A belt idler, 54 mm wide on two bearings of 30 mm bore and 16 mm width with a 22 mm sleeve between their inner rings, needs a fixed axle that can be put in from above and carries 6.6 kN sideways. From the idler's lower face, a bush of 30 mm bore stands in a seat whose floor is at Z -10, with an M8 screw coming up through it; a 36 mm bore in the housing's roof runs from Z 55 to 89, and a separate plate above has a 36 mm opening up to Z 104. The screw must clamp the bearings' inner rings onto the bush, the plate must not locate the axle, and 500 are needed each year.

One M8 has to hold everything, so the axle is a stepped pin that it pulls down. The stem is 29.96 mm in diameter and 63.5 long. From the idler's top face to the seat's floor is 64 mm, so the stem ends 0.5 mm short and the screw's force goes into the inner rings.

The head, 35.96 mm, presses on the upper ring and fits the roof's bore over 33 mm. Stem in bush and head in roof support both ends. Each bearing loads the stem 9 mm from its support, which gives 3,300 x 9 / 2,640 = 11 MPa, so plain free-cutting steel is enough.

The last 6 mm are turned down to 35 mm. This tip stands 0.5 mm clear all round in the plate's opening, and the axle is gripped by it. A 2 mm chamfer leads the stem through the bearings. Both seats are turned in one chucking, then zinc plated.

CAD program (OpenSCAD, mm):

```openscad
// Idler axle. Its head clamps the inner rings; its tip, by which it is gripped, stands clear in the head plate's opening.
//
// z = 0 is the stem's lower end, which lies at Z -9.5 in the brief.

$fn = 96;
eps = 0.01;

PROFILE_H = 118;
THREAD_D = 8;  // M8
PITCH = 1.25;
TAP_DRILL = 6.8;
DRILL_POINT = 140;  // degrees
RUN_OUT = 3;  // pitches drilled beyond a blind thread
BELT_Z = 61;
IDLER_W = 54;
IDLER_BEARING = [30, 62, 16, 40, 52];  // 6206
AXLE_TIP = 35;
AXLE_SUNK = 10;
AXLE_EDGE = 1;
AXLE_HEAD = 36;
AXLE_PLAY = 0.04;
AXLE_LEAD = 2;
AXLE_SEAT = 9;
AXLE_THREAD = 17;
IDLER_GAP = 1;
HEAD_PLATE_Z = 5;
HEAD_PLATE_T = 15;
HEAD_PLATE_TOP = HEAD_PLATE_Z + HEAD_PLATE_T;
BUSH_L = AXLE_SEAT + IDLER_GAP;
AXLE_STEM = IDLER_W + BUSH_L - 0.5;
AXLE_Z = BELT_Z + IDLER_W / 2 - AXLE_STEM;
AXLE_L = PROFILE_H + HEAD_PLATE_TOP - AXLE_SUNK - AXLE_Z;
AXLE_TIP_L = HEAD_PLATE_T - AXLE_SUNK + 1;

function drill_depth(thread) = thread + RUN_OUT * PITCH;

function point_length(d) = d / 2 / tan(DRILL_POINT / 2);

// A blind metric thread, up from z = 0, with the drill's point.
module tapped(thread) {
    depth = drill_depth(thread);
    rotate_extrude()
        polygon([
            [0, -eps],
            [THREAD_D / 2, -eps],
            [THREAD_D / 2, thread],
            [TAP_DRILL / 2, thread],
            [TAP_DRILL / 2, depth],
            [0, depth + point_length(TAP_DRILL)]
        ]);
}

module axle() {
    stem_r = (IDLER_BEARING[0] - AXLE_PLAY) / 2;
    head_r = (AXLE_HEAD - AXLE_PLAY) / 2;
    tip_r = AXLE_TIP / 2;

    difference() {
        rotate_extrude()
            polygon([
                [0, 0],
                [stem_r - AXLE_LEAD, 0],
                [stem_r, AXLE_LEAD],
                [stem_r, AXLE_STEM],
                [head_r, AXLE_STEM],
                [head_r, AXLE_L - AXLE_TIP_L],
                [tip_r, AXLE_L - AXLE_TIP_L],
                [tip_r, AXLE_L - AXLE_EDGE],
                [tip_r - AXLE_EDGE, AXLE_L],
                [0, AXLE_L]
            ]);
        tapped(AXLE_THREAD);
    }
}

axle();
```
